The parking brake of a vehicle's travel motor sits at the outer end of the drive, near a dusty, wet-swept floor, and must be covered. Distances run outward from the brake's mounting face.

- Brake: 82 mm across, 27 mm long, 20 W of heat. Three M4 x 35 screws on a 70 mm circle hold it and can hold the cover too.
- Gear case: its round rim ends at 11 mm and has an 89 mm register, 3 mm deep.
- Brake lead: 4 mm, leaves radially at 18 mm, 30° from the nearest screw, in a split rubber bush for a 7 mm slot. The lead is already connected when the cover goes on.
- The cover must not keep the brake from being clamped tight.
- 400 a year.

The brake has to shed 20 W through its cover, and 400 a year is too few for a die, so I turn a cup from 6061 aluminium.

Its 85 mm bore clears the brake by 1.5 mm all round. The outside is 92 mm, which makes a 3.5 mm wall. The end wall is 2.5 mm thick and bears on the brake's back, so the three screws clamp cap and brake in one stack. The shoulder stops 0.2 mm short of the gear case's rim. Without that gap the cap could seat on the rim and leave the brake loose; sealing compound fills it. An 88.9 mm spigot, 2.7 mm long, centres the cap in the register.

A closed hole would mean threading the lead through before wiring. Instead a 7 mm slot runs from the lead's place to the mouth, and the cap slides over lead and bush together.

The part in CadQuery (millimetres):

```python
"""Brake cap. z runs along the motor's shaft: the brake's mounting face lies at z = -84, and outward is toward -z."""

import cadquery as cq

SLIP_PLAY = 0.1
CLEARANCE = {2.5: 2.9, 3: 3.4, 4: 4.5, 5: 5.5, 6: 6.6, 8: 9}  # ISO 273 medium
WELL_END = -95
REGISTER_D = 89
BRAKE_FACE = -84
BRAKE_L = 27
BRAKE_HOLES = (70, 3, 30)  # pitch circle, count, first angle
BRAKE_BACK = BRAKE_FACE - BRAKE_L
BRAKE_CAP_D, BRAKE_CAP_BORE, BRAKE_CAP_END, BRAKE_LEAD_Z, BRAKE_BUSH = 92, 85, -113.5, -102, (7, 3.8)  # bush: slot, and a bore that grips the cable
BRAKE_CAP = [(0, BRAKE_CAP_END), (BRAKE_CAP_D, BRAKE_CAP_END, 1), (BRAKE_CAP_D, WELL_END - 0.2), (REGISTER_D - SLIP_PLAY, WELL_END - 0.2),
             (REGISTER_D - SLIP_PLAY, WELL_END + 2.5, 0.4), (BRAKE_CAP_BORE, WELL_END + 2.5, 0.3), (BRAKE_CAP_BORE, BRAKE_BACK), (0, BRAKE_BACK)]


def broken(corners):
    """The outline (radius, z) of a turned piece, with its chamfers."""
    points, out = [cq.Vector(c[0] / 2, c[1]) for c in corners], []
    for k, corner in enumerate(corners):
        here, near = points[k], (points[k - 1], points[(k + 1) % len(points)])
        out += [here + (p - here).normalized() * corner[2] for p in near] if len(corner) > 2 else [here]
    return [(p.x, p.y) for p in out]


def notch(plane, width, reach):
    """A slot that is round about the origin and open toward +x."""
    return (
        cq.Workplane(plane)
        .moveTo(reach, -width / 2)
        .lineTo(0, -width / 2)
        .threePointArc((-width / 2, 0), (0, width / 2))
        .lineTo(reach, width / 2)
        .close()
    )


cap = cq.Workplane("XZ").polyline(broken(BRAKE_CAP)).close().revolve(360, (0, 0), (0, 1))

pitch_d, count, start = BRAKE_HOLES
holes = (
    cq.Workplane("XY", origin=(0, 0, BRAKE_CAP_END))
    .polarArray(pitch_d / 2, start, 360, count)
    .circle(CLEARANCE[4] / 2)
    .extrude(BRAKE_BACK - BRAKE_CAP_END)
)

lead_side = cq.Plane(origin=(BRAKE_CAP_D / 2, 0, BRAKE_LEAD_Z), xDir=(0, 0, 1), normal=(1, 0, 0))
slot = notch(lead_side, BRAKE_BUSH[0], BRAKE_FACE - BRAKE_LEAD_Z).extrude(-5)  # open to the mouth, to pass over the lead

result = cap.cut(holes).cut(slot)
```
